On a gripper's air line, a throttle valve has to stand further out, so that its hose clears the robot's adapter plate. This connector joins the two male M5 studs there, one from the gripper's nipple and one from the valve, each 4.5 mm long and each sealed by a flat washer, 0.6 mm thick on the nipple's side and 0.8 mm on the valve's. Measured from the connector's inner end, it should carry the valve's washer at 9 to 12 mm, and a hose may pull sideways with 45 N at about 16 mm. It carries dry air at up to 6.5 bar, must be tightened with a small spanner, and is needed 3,000 times a year.

Two male studs need a female thread at each end, and one M5 thread right through serves both and the air. Free-cutting brass taps cleanly, resists damp air and seals well against flat washers. The connector is turned from drawn 7 mm hexagonal bar, so no flats need milling: a lathe drills and taps it, parts it off and faces both ends.

- The length is 10 mm. The studs enter by 3.9 and 3.7 mm, so 2.4 mm stays between their tips and both washers can be pressed tight.
- The hexagon is 7 mm across flats, which leaves 1 mm of wall outside the thread. Treated as a 7 mm tube with a 5 mm bore, it sees 45 × 16 / 25 = 29 MPa from the hose.
- The corners are turned down to 7.9 mm and chamfered at both ends. Each end keeps a flat ring 0.9 mm wide round the thread for its washer.

The model, in build123d:

```python
"""Port socket."""

from build123d import *

AIR_THREAD = 5  # M5 ports and stud ends, ISO 16030
HEX_AF = 7.0
HEX_CORNERS = 7.9
SOCKET_L = 10.0


def turned(profile, mode=Mode.ADD):
    """Feature: a profile of (radius, z) revolved about Z."""
    with BuildSketch(Plane.XZ) as section:
        Polygon(*profile, align=None)
    revolve(section.sketch, Axis.Z, mode=mode)


def hexagon_blank(af, corners, low, high):
    """The turned outline of a hexagon with chamfered corners."""
    drop = (corners - af) / 2
    return [(af / 2 - 0.1, low), (corners / 2, low + drop), (corners / 2, high - drop), (af / 2 - 0.1, high)]


def flats(af, low, high):
    """Feature: six spanner flats."""
    with BuildSketch(Plane.XY.offset(low)) as waste:
        Circle(af)
        RegularPolygon(af / 2, 6, major_radius=False, mode=Mode.SUBTRACT)
    extrude(waste.sketch, amount=high - low, mode=Mode.SUBTRACT)


with BuildPart() as socket:
    turned([(AIR_THREAD / 2, 0), *hexagon_blank(HEX_AF, HEX_CORNERS, 0, SOCKET_L), (AIR_THREAD / 2, SOCKET_L)])  # tapped right through
    flats(HEX_AF, 0, SOCKET_L)

result = socket.part
```
